- Upright wall across a driverless stacker, between its power bay behind and its mast ahead.
- Datum: truck's centreline, top of the deck it stands on, wall's rear face.
- Welded along its foot to the deck, 15 mm steel plate.
- Carries a 16 kg hydraulic power pack on the rear face: two M10 screws at y −296 and −214, z 132. Its 1/4 inch port, with a fitting up to 24 mm across, comes through at y −218, z 162.
- Cable grommet, 24 mm hole: y −172, z 190.
- A top plate lies at z 362 and takes M6 screws at y ±110 and ±325, 33 mm ahead of the datum face. It carries about 100 kg, shared with two posts at the rear.
- A removable hood closes the sides, inner faces at y ±368; M6 screws at z 60 and 300, also 33 mm ahead.
- The battery stands 8 mm behind the wall. The nearest part of the mast, on its lifting carriage, passes 73 mm ahead of the datum face.
- Dry indoor use; 150 a year.

The wall must hold a pack, a top plate and a hood, all with screws in different planes. A flat plate with welded angle strips would do it, but folding gives the same three faces from one blank. I take 6 mm S235, laser-cut, with a flange at each side and one along the top.

All three fold forward, because the battery leaves only 8 mm behind. They are 52 mm deep overall, which puts the screw line at 33 mm well clear of the 8 mm inside bend. At 6 mm the flanges take M6 threads directly, one diameter deep, so no nuts are needed where nobody can reach them.

Each flange stops 1 mm short of its fold line's ends. The pack's screws get 11 mm holes and its port a 26 mm hole, so the fitting never touches the wall. The flanges also stiffen the plate against the overhanging pack.

The part in OpenSCAD (millimetres):

```openscad
// Upper bulkhead. Folded forward, out of the way of battery and power pack: at the sides for the hood, at the top for the top plate.
//
// Drawn lying on its rear face: x runs to the truck's left (the brief's y), y up from the floor, with the deck's top at y = 370, and z ahead.

$fn = 96;

CLEAR_10 = 11;
SIDES = [1, -1];
DECK_T = 15;
DECK_Z = 355;
DECK_TOP = DECK_Z + DECK_T;
WALL_X = -190;
UPPER_WALL_T = 6;
WALL_SHELF = 52;
HOOD_HALF = 370;
HOOD_T = 2;
HOOD_TOP = 740;
LID_PLATE_T = 8;
HOOD_UNDER = HOOD_TOP - LID_PLATE_T;
HOOD_SCREW_ZS = [430, 670];
HOOD_SCREW_X = -157;
TOP_SCREWS = [for (s = SIDES, y = [110, 325]) [-157, s * y]];
PACK_Y = -255;
PACK_SCREWS = [[-41, 15], [41, 15]];
PACK_PORT = [37, 45];
TANK = [230, 190, 115];
PACK_Z = DECK_TOP + 2 + TANK[2];
WALL_LEAD = [-172, 560];
BULKHEAD_GROMMET = 24;  // hole

radius = 8;
half = HOOD_HALF - HOOD_T - radius - UPPER_WALL_T;
top = HOOD_UNDER - radius - UPPER_WALL_T;

// The section of a bent sheet, from 1 inside the sheet's edge to the flange's top.
module strip(thickness, radius, height) {
    reach = radius + thickness;
    step = 360 / $fn;
    polygon(concat(
        [[-1, 0]],
        [for (t = [-90 : step : 0]) [reach * cos(t), reach + reach * sin(t)]],
        [[reach, height], [radius, height]],
        [for (t = [0 : -step : -90]) [radius * cos(t), reach + radius * sin(t)]],
        [[-1, thickness]]
    ));
}

// A flange up from the edge a to b of a sheet that lies on z = 0 to its left; height over all.
module fold(a, b, thickness, radius, height) {
    along = b - a;
    length = norm(along);
    translate([a[0], a[1], 0])
        rotate([0, 0, atan2(along[1], along[0]) - 90])
            translate([0, length - 1, 0])
                rotate([90, 0, 0])
                    linear_extrude(length - 2)
                        strip(thickness, radius, height);
}

module holes(d, points, depth = 10) {
    for (p = points)
        translate(p)
            cylinder(d = d, h = 2 * depth, center = true);
}

difference() {
    union() {
        translate([-half, DECK_TOP, 0])
            cube([2 * half, top - DECK_TOP, UPPER_WALL_T]);
        fold([half, DECK_TOP], [half, top], UPPER_WALL_T, radius, WALL_SHELF);
        fold([-half, top], [-half, DECK_TOP], UPPER_WALL_T, radius, WALL_SHELF);
        fold([half, top], [-half, top], UPPER_WALL_T, radius, WALL_SHELF);
    }

    translate([PACK_Y, PACK_Z, 0]) {
        holes(CLEAR_10, PACK_SCREWS);
        holes(26, [PACK_PORT]);
    }
    holes(BULKHEAD_GROMMET, [WALL_LEAD]);

    for (s = SIDES, z = HOOD_SCREW_ZS)
        translate([s * (HOOD_HALF - HOOD_T), z, HOOD_SCREW_X - WALL_X])
            rotate([0, 90, 0])
                holes(6, [[0, 0, 0]]);

    translate([0, HOOD_UNDER, 0])
        rotate([90, 0, 0])
            holes(6, [for (p = TOP_SCREWS) [p[1], p[0] - WALL_X]]);
}
```
